- Lower half of a small air-distribution box on the wrist of a glove. 30,000 a year.
- Datum: the box's centre at the height of the tubes' axes; x across the wrist, y toward the fingers, z up, in mm.
- Cover: meets the base at z = 0, with an outline of about 81 × 45. Two 2.2 × 8 pan-head screws enter it from below at (±33.5, -1.5). Its bosses for them, 4.8 wide, reach down to z = -1.8.
- Air splitter inside: 57 × 9, centred at y = -7, underside at z = -4.8.
- Tubes at z = 0: four of 7 mm leave in front at x = ±8.25 and ±24.75. Behind, one of 7 mm leaves at x = -24.5 and the 6 mm supply hose at x = 24.5.
- Sewn foot below: carries the base at z = -7. Three snap prongs, 7 wide and 1.5 thick, rise at (±16.5, 5.6) and (-16.5, 15) and catch outward at z = -0.9. Two tenons of 2.4 × 4.2 stand at (±10, 7.7).
- The hose may be tugged with 15 N.

A tug on the hose should end in the foot and not at the splitter's barb. The hose's notch belongs to a 5.4 mm opening, so base and cover pinch the 6 mm hose. From there the load goes through the floor: two mortises, 0.1 to 0.2 mm clear of the tenons on each side, take the sideways part. Three slots let the prongs through, and their barbs catch on ledges that end at z = -1.

The base is an ABS tray, 7 mm deep with 2.2 mm walls. A lip 1.2 mm high locates the cover. A fence 1.3 mm high keeps the splitter in place with 0.2 mm of play. The screw heads sit in recesses 3.5 mm deep, so they don't stand out below.

Every feature points up or down, so two mould halves form it without slides. The steep shut-offs beside the prongs' slots will wear, and I accept that as the price of a simple tool.

The part in FreeCAD (millimetres):

```python
"""Manifold base."""

import math

import FreeCAD as App
import Part
from FreeCAD import Vector

RISE = 12
SNAP_PLAY = 0.1
DRAFT = 1
TUBE = 7
HOSE = 6
SHIELD = [(38.2, -23, 4), (41.3, -2, 45), (37.3, 16.3, 7), (0, 23.6, 70)]
BASE_HIGH = 7
SHELL = 2.2
LIP = 1.2
RIM, PLAY, HOSE_PINCH, PORT_PLAY, PORT_PITCH = 1, 0.2, 0.6, 0.8, 16.5
SOLE = [(-21, 5.6), (21, 5.6), (21, 12.4, 1.5), (-4, 12.4, 1), (-4, 15), (-21, 15)]  # outline of the sewn foot
PRONGS = [
    *(App.Placement(Vector(x, SOLE[0][1], 0), App.Rotation(Vector(0, 0, 1), 180)) for x in (-PORT_PITCH, PORT_PITCH)),
    App.Placement(Vector(-PORT_PITCH, SOLE[-1][1], 0), App.Rotation()),
]  # between the tubes
PRONG_WIDE = 7
PRONG_THICK = 1.5
PRONG_LEAN = 0.15
PRONG_BARB = 0.7
CATCH_AT = -1
TENON_PITCH = 20
TENON_WIDE = 2.4
TENON_LONG = 4.2
TENON_ROUND = 1
FRONT_PORTS, REAR_PORTS, SCREWS = [PORT_PITCH * (k - 1.5) for k in range(4)], (-24.5, 24.5), ((-33.5, -1.5), (33.5, -1.5))
SPLITTER_LONG = 57
SPLITTER_WIDE = 9
SPLITTER_Y = -7
SCREW = 2.2
SCREW_HEAD = 4.2
SCREW_SEAT = -3.5
BOSS_END = -1.8


def outline(corners, inset=0, z=0):
    """A wire at height z from the corners (x, y, radius) of a convex outline, moved inwards by inset."""
    points = [Vector(x, y, z) for x, y, _ in corners]
    arcs = []
    for i, (x, y, radius) in enumerate(corners):
        corner = points[i]
        back = (points[i - 1] - corner).normalize()
        ahead = (points[(i + 1) % len(points)] - corner).normalize()
        half_angle = back.getAngle(ahead) / 2
        inwards = (back + ahead).normalize()
        center = corner + inwards * (radius / math.sin(half_angle))
        reach = radius / math.tan(half_angle)
        scale = (radius - inset) / radius
        start = center + (corner + back * reach - center) * scale
        end = center + (corner + ahead * reach - center) * scale
        arcs.append((start, center - inwards * (radius - inset), end))
    edges = []
    for i, (start, middle, end) in enumerate(arcs):
        edges.append(Part.Arc(start, middle, end).toShape())
        edges.append(Part.LineSegment(end, arcs[(i + 1) % len(arcs)][0]).toShape())
    return Part.Wire(edges)


def rounded_rectangle(wide, long, radius, x, y, inset=0, z=0):
    """A wire centred on (x, y)."""
    corners = [(x + i * wide / 2, y + j * long / 2, radius) for i, j in ((-1, -1), (1, -1), (1, 1), (-1, 1))]
    return outline(corners, inset, z)


def shield(inset=0, z=0):
    return outline([*SHIELD, *((-x, y, r) for x, y, r in reversed(SHIELD[:-1]))], inset, z)


def shield_block(inset, high, taper):
    """A drafted block from the parting to high, narrowing away from the parting."""
    narrowing = abs(high) * math.tan(math.radians(taper))
    return Part.makeLoft([shield(inset), shield(inset + narrowing, high)], True, True)


def tube_ways():
    """Where the tubes pass the parting, four in front and two behind. The halves pinch the hose, which takes a pull off its barb."""
    return [*((x, 20, TUBE + PORT_PLAY) for x in FRONT_PORTS), *zip(REAR_PORTS, (-22, -22), (TUBE + PLAY, HOSE - HOSE_PINCH))]


def manifold_half(high, edge):
    """The outside of a half, from the parting to high, which is negative for the base."""
    half = shield_block(0, high, 1.5 * DRAFT)
    return half.makeFillet(edge, [e for e in half.Edges if abs(e.CenterOfMass.z - high) < 0.01])


def tenon_plan(beside=0, beyond=0, inset=0, z=-RISE):
    """The foot's two tenons at its underside; with play, their mortises in the base's floor."""
    return [
        rounded_rectangle(TENON_WIDE + 2 * beside, TENON_LONG + 2 * beyond, TENON_ROUND, x, SOLE[0][1] + TENON_LONG / 2, inset, z)
        for x in (-TENON_PITCH / 2, TENON_PITCH / 2)
    ]


def prong_block(wide, y, deep, end):
    """A drafted block from the catch down to end, widening downwards."""
    wires = []
    for z in (CATCH_AT, end):
        grow = (CATCH_AT - z) * math.tan(math.radians(DRAFT))
        x, low, high = wide / 2 + grow, y - grow, y + deep + grow
        wires.append(Part.makePolygon([Vector(-x, low, z), Vector(x, low, z), Vector(x, high, z), Vector(-x, high, z), Vector(-x, low, z)]))
    return Part.makeLoft(wires, True, True)


def prong_slots():
    """Each lets a prong's head through the floor, bent back by its barb"""
    deep = PRONG_THICK + PRONG_BARB + 2 * SNAP_PLAY
    slot = prong_block(PRONG_WIDE + 2 * PLAY, PRONG_LEAN + SNAP_PLAY - deep, deep, -BASE_HIGH)
    return [slot.transformed(place.toMatrix()) for place in PRONGS]


def mortises():
    top = SHELL - BASE_HIGH
    narrowing = (top + RISE) * math.tan(math.radians(DRAFT))
    plans = zip(tenon_plan(PLAY, SNAP_PLAY), tenon_plan(PLAY, SNAP_PLAY, narrowing, top))
    return [Part.makeLoft([low, high], True, True) for low, high in plans]


floor, slots = SHELL - BASE_HIGH, [*prong_slots(), *mortises()]
base = manifold_half(-BASE_HIGH, 1.5)
base = base.fuse(shield_block(RIM + PLAY, LIP, 2 * DRAFT)).removeSplitter()
base = base.cut(shield_block(SHELL, floor, 1.5 * DRAFT))
base = base.cut(Part.Face(shield(SHELL)).extrude(Vector(0, 0, LIP)))

for x, y in SCREWS:
    boss = Part.makeCone(SCREW_HEAD / 2 + 1.8, SCREW_HEAD / 2 + 1.6, BOSS_END - floor, Vector(x, y, floor))
    base = base.fuse(boss).removeSplitter()
    base = base.cut(Part.makeCylinder(SCREW / 2 + 0.15, -floor, Vector(x, y, floor)))
    base = base.cut(Part.makeCone(SCREW_HEAD / 2 + 0.7, SCREW_HEAD / 2 + 0.3, BASE_HIGH + SCREW_SEAT, Vector(x, y, -BASE_HIGH)))

# A ledge stands beside each slot, for the barb of the foot's prong.
ledge = prong_block(PRONG_WIDE, PRONG_LEAN + SNAP_PLAY, PRONG_THICK, floor)
for place in PRONGS:
    base = base.fuse(ledge.transformed(place.toMatrix()))
base = base.removeSplitter()
for slot in slots:
    base = base.cut(slot)

# A low fence locates the splitter.
fence_outside = rounded_rectangle(SPLITTER_LONG + 2 * (PLAY + RIM), SPLITTER_WIDE + 2 * (PLAY + RIM), 2.6, 0, SPLITTER_Y, z=floor)
fence_inside = rounded_rectangle(SPLITTER_LONG + 2 * PLAY, SPLITTER_WIDE + 2 * PLAY, 1.6, 0, SPLITTER_Y, z=floor)
fence = Part.Face(fence_outside).extrude(Vector(0, 0, 1.3)).cut(Part.Face(fence_inside).extrude(Vector(0, 0, 1.3)))
base = base.fuse(fence).removeSplitter()

for x, y, d in tube_ways():
    base = base.cut(Part.makeCylinder(d / 2, 12, Vector(x, y - 6, 0), Vector(0, 1, 0)))
    base = base.cut(Part.makeBox(d, 12, LIP, Vector(x - d / 2, y - 6, 0)))

result = base.removeSplitter()
Part.show(result)
```
